Job: the pin that joins a machine's load to the fork on a cylinder rod, and that a fitter pulls out by hand.

Datum: the outer face of one fork cheek. The fork is 32 mm wide, with a 16.3 mm slot in the middle and reamed 16 mm holes. A 16 mm thick tongue with a 16 mm hole sits in the slot. The load across the pin is 2,356 N one way and 1,979 N the other, while the tongue swings.

A spring clip of 0.6 mm sheet with a 12.1 mm hole lies on the datum face and later holds the pin in. Pin and clip must become one piece that never separates. Round the hole the clip is flat to 19 mm in diameter. On the far side there is 8 mm of free room. Damp air. We build 20,000 a year.

Two shear planes share the load: 2,356 / (2 × 199 mm²) = 5.9 MPa. Strength is no issue, so the steel is chosen for forming. Soft C10C can be cold-headed and then riveted without cracking, and zinc plating protects it.

The shank is 15.92 mm, which leaves 0.08 mm in the reamed holes, so it turns and pulls by hand. It runs 37 mm from the datum and stands 5 mm out of the far cheek, so the whole hole bears on full diameter. A 1.2 mm chamfer finds the tongue's hole.

At the clip end, a 12 mm spigot passes through the sheet and is rolled over into a head as wide as the shank and 1.4 mm high. The sheet is trapped between head and shoulder. The spigot is hollow, so it spreads with less force; a 1.2 mm deep dish remains in the head.

CAD program (CadQuery, mm):

```python
"""Fork pin. As riveted: its hollow spigot is rolled over the clip."""

import cadquery as cq

PIN_D, PIN_L, PIN_SPIGOT_D = 15.92, 37, 12
RIVET_H, RIVET_DISH_D, RIVET_DISH = 1.4, 11.5, 1.2
CLIP_T = 0.6
PIN_SHANK = [(0, -PIN_L), (PIN_D / 2 - 1.2, -PIN_L), (PIN_D / 2, 1.2 - PIN_L), (PIN_D / 2, 0), (PIN_SPIGOT_D / 2, 0)]

top = CLIP_T + RIVET_H
pin = (
    cq.Workplane("XZ")
    .polyline([(0, top - RIVET_DISH), *PIN_SHANK, (PIN_SPIGOT_D / 2, CLIP_T), (PIN_D / 2, CLIP_T)])
    .lineTo(PIN_D / 2, top - 0.8)
    .tangentArcPoint((PIN_D / 2 - 0.8, top), relative=False)
    .lineTo(RIVET_DISH_D / 2, top)
    .lineTo(RIVET_DISH_D / 2 - 2, top - RIVET_DISH)
    .lineTo(0, top - RIVET_DISH)
    .wire()
    .revolve(360, (0, 0), (0, 1))
)

result = pin
```
